On a drone's retracting leg, a servo crank moves the leg through a short connecting piece, and that piece is yours. It turns on two shoulder screws, 5.96 mm in diameter and 25.2 mm apart, one in the crank and one in the leg. Between the face that each screw stands on and the underside of its 10 mm head there is 4 mm of room.

With the leg down, crank and connecting piece stand almost in line, so a hard landing comes straight through as a push of 1,240 N. Lifting the leg loads it with a small fraction of that. It swings slowly, twice a flight, outdoors and with some dust. Plan for 2,000 a year.

The load is a push of 1,240 N over 25 mm, so the piece is a short strut. I mill it from aluminium, 3 mm thick. That leaves 1 mm of play in the 4 mm under the screw heads, so dust or a slight tilt won't jam it.

The shank is 8 mm wide: 1,240/(8 × 3) = 52 MPa. Each screw's shoulder bears on 6 × 3 = 18 mm², or 69 MPa. Both are far below what 6061-T6 yields at, and so short a strut doesn't buckle.

The eyes are 10 mm across round 6 mm holes, which leaves 2 mm of wall at each side. With the shank's 8 mm carried round the holes the wall would be 1 mm. Fillets of 5 mm radius lead from eye to shank.

The holes' distance sets the leg's angle when it is down, so both are finished in one clamping. The piece is tumbled and anodised, with the holes masked to keep their fit.

The part in CadQuery (millimetres):

```python
"""Link."""

import math

import cadquery as cq

SPLAY = 34
CRANK_X = 20.5
CRANK_Z = 18
CRANK_R = 10
CRANK_DOWN = -111
LINK_U, LINK_W, LINK_EYE, LINK_T = 19, 8, 10, 3
SHOULDER_D = 6


def polar(radius, angle):
    return cq.Vector(radius * math.cos(math.radians(angle)), radius * math.sin(math.radians(angle)))


CRANK_PIN = cq.Vector(CRANK_X, CRANK_Z) + polar(CRANK_R, CRANK_DOWN)
LEG_PIN = polar(LINK_U, SPLAY - 90)
LINK_L = (LEG_PIN - CRANK_PIN).Length
PINS = [(0, 0), (LINK_L, 0)]

eyes = cq.Workplane("XY").pushPoints(PINS).circle(LINK_EYE / 2).extrude(LINK_T)

link = (
    cq.Workplane("XY")
    .center(LINK_L / 2, 0)
    .rect(LINK_L, LINK_W)
    .extrude(LINK_T)
    .union(eyes)
    .edges("|Z")
    .filter(lambda e: 0 < e.Center().x < LINK_L)
    .fillet(LINK_EYE / 2)
    .faces(">Z")
    .workplane(origin=(0, 0, LINK_T))
    .pushPoints(PINS)
    .hole(SHOULDER_D)
)

result = link
```
